- Seals the bottom cover of a drone's electronics bay against spray from below.
- Cover: a hexagon 136 mm across flats, corners rounded to 6 mm.
- Opening in the hub above it: a concentric hexagon, 116 mm across flats, turned the same way, with sharp corners. The hub meets the gasket only with the wall round this opening, about 2 mm thick, with thin ribs outside it and with an 8 mm boss round each screw.
- Six round stops, 5.6 mm in diameter, stand on the cover at radius 71 mm, one toward each corner. They hold the faces 2 mm apart, and the screws pass through them.
- A locating rim on the cover enters the opening. It stays within 115.4 mm across flats and within a radius of 62 mm.
- The cover is opened for repairs only. Yearly need: 3,000.

The stops fix the gap at 2 mm, so foam 3 mm thick is squeezed by a third, whoever tightens the screws. A steel-rule die cuts the outline, the opening and six holes in one stroke.

The band is 10 mm wide along the flats, but it seals only where the hub's wall presses into it, over about 2 mm. The corners are the difficult place, because the stops stand there. With a sharp inner corner at radius 67 mm, only 1.2 mm of foam would be left inside each 5.6 mm hole. Rounding the inner corners to 14 mm brings them in to about 65 mm and leaves 3.4 mm. As drawn, though, this does not widen the seal between screw and bay: the hub's opening has sharp corners at 67 mm, so only the outer 1.2 mm is squeezed and the other 2.2 mm hangs free under the opening. Before the hub is made, the corners of its opening must be rounded to 14 mm too; then all 3.4 mm seals. The rounded corners still clear the locating rim.

The holes match the stops, so they keep the gasket in place while the cover is offered up.

CAD program (build123d, mm):

```python
"""Cover gasket."""

import math
from build123d import *

ARMS = range(0, 360, 60)
GASKET_T = 3
GASKET_CORNER = 14
WELL_FLATS, WELL_SCREW_R = 116, 71
COVER_FLATS = 136
COVER_CORNER = 6
COVER_STOP = 5.6


def swung(x, y, angle):
    c, s = math.cos(math.radians(angle)), math.sin(math.radians(angle))
    return x * c - y * s, x * s + y * c


def regular(flats, sides):
    """A regular outline with a flat square to x."""
    return [swung(flats / 2 / math.cos(math.pi / sides), 0, (k + 0.5) * 360 / sides) for k in range(sides)]


COVER_SCREWS = [swung(WELL_SCREW_R, 0, a + 30) for a in ARMS]


def cover_outline():
    with BuildSketch() as outline:
        Polygon(*regular(COVER_FLATS, 6), align=None)
        fillet(outline.vertices(), COVER_CORNER)
    return outline.sketch


with BuildSketch() as opening:
    Polygon(*regular(WELL_FLATS, 6), align=None)
    fillet(opening.vertices(), GASKET_CORNER)
with BuildPart() as gasket:
    with BuildSketch():
        add(cover_outline())
        add(opening.sketch, mode=Mode.SUBTRACT)
        with Locations(*COVER_SCREWS):
            Circle(COVER_STOP / 2, mode=Mode.SUBTRACT)
    extrude(amount=GASKET_T, dir=(0, 0, 1))

result = gasket.part
```
